Air that slips past the filter of a robot vacuum carries dust into the fan. The same seal is used at two places in each robot, on both sides of the bin's rear wall.
- Bin window: 122 × 32.6 mm.
- Inside, the seal sits between that wall and the filter's frame, which is 132 × 41.9 with a border 4.5 wide. The gap is 2 mm.
- Outside, it sits between the wall and an air duct whose openings span 118 × 30.6. The gap is again 2 mm; the bin slides up and away from it when emptied.
- Each seal is fixed to the filter or duct, and only touches the bin.
- Suction up to 2,500 Pa; fine dry dust.
- Two in each robot, 600,000 a year.

Both gaps are 2 mm, so one part serves both places. Foam 3 mm thick is squeezed by a third there, enough to follow moulded walls that aren't quite flat, without pushing hard on the filter or the bin.

The frame measures 130 × 40 outside with a band 4 wide, which leaves an opening of 122 × 32. That matches the bin's window and clears the duct's openings, so the seal hardly narrows the air's way. The outside stays 1 mm inside the filter frame's edge, and the band covers most of the 4.5 mm border.

The shape is flat, so it is cut from foam sheet on a steel-rule die. A moulded rubber seal would need its own mould and would press harder for the same gap. The outer corners have a radius of 6, which leaves 2 at the opening's corners; a sharp corner there would let the band tear when it is handled.

The model, in CadQuery:

```python
"""Filter seal."""

import cadquery as cq

FILTER_HALF = 66

length = 2 * (FILTER_HALF - 1)
depth = 40
corner = 6
width = 4
thickness = 3

opening = (
    cq.Workplane("XY")
    .rect(length - 2 * width, depth - 2 * width)
    .extrude(thickness)
    .edges("|Z")
    .fillet(corner - width)
)

gasket = (
    cq.Workplane("XY")
    .rect(length, depth)
    .extrude(thickness)
    .edges("|Z")
    .fillet(corner)
    .cut(opening)
)

result = gasket
```
